Four small devices sit at the front of the machine, where a nurse plugs in suction hoses: two suction ports, a camera and a push button. They need a recessed mounting, so that passing knees and bed rails do not catch them.

The mounting goes behind a 3 mm front strip with an opening 174 by 42, corners 15. Take the opening's centre and the strip's front face as datum.
- Device centres: ports at x −57 and 38, camera at 12, button at 69, all on the middle line.
- All have M12 threads, 12 long, with nuts 4 high and 17 across behind.
- Flanges are up to 22 across. The ports stand 12 high and need their tips just proud for the hose; the others stand 4.
- A rib runs behind the strip from 27 below the centre line downward.

Loads are a hose being pushed on and a thumb. Disinfectant gets in. 250 a year.

The port tips set the depth. With the floor 10 mm behind the strip's face, a 12 mm port stands 2 mm proud for the hose, while camera and button stay well inside.

The panel is one piece of ABS, milled from plate: a small part at 250 a year needs no mould, and ABS bonds well to the strip. From a 10 mm thickness I mill a pocket 7 deep, which continues the strip's opening at the same 174 by 42 with corners of 15. No step is left at the joint to catch fluid. The lower wall is level, though, and 10 mm deep with the strip's edge, so some disinfectant stays on it until it is wiped dry.

The floor is 3 thick. With a 4 mm nut that uses 7 of the 12 mm of thread. Four holes of 12.5 take the devices.

A rim 5 wide round the pocket is the bonding face. It makes the outside 184 by 52, so the lower edge lies 26 below centre and clears the rib by 1 mm.

CAD program (CadQuery, mm):

```python
"""Port panel. The recess that holds the two suction ports, the side camera and a button; its z points to the front."""

import cadquery as cq

WALL = 3
PORT_X = -179
PORT_SIZE = (174, 42)
PORT_DEPTH = 10
SUCTION_X, CAMERA_X, BUTTON_X = (-236, -141), -167, -110

recess = cq.Sketch().rect(*PORT_SIZE).vertices().fillet(15)

panel = (
    cq.Workplane("XY")
    .workplane(offset=-WALL)
    .rect(PORT_SIZE[0] + 10, PORT_SIZE[1] + 10)
    .extrude(-PORT_DEPTH)
    .edges("|Z")
    .fillet(20)
    .faces(">Z")
    .workplane(origin=(0, 0, 0))
    .placeSketch(recess)
    .cutBlind(WALL - PORT_DEPTH)
    .faces(">Z")
    .workplane(origin=(0, 0, 0))
    .pushPoints([(x - PORT_X, 0) for x in (*SUCTION_X, CAMERA_X, BUTTON_X)])
    .hole(2 * 6.25, 2 * PORT_DEPTH)
)

result = panel
```
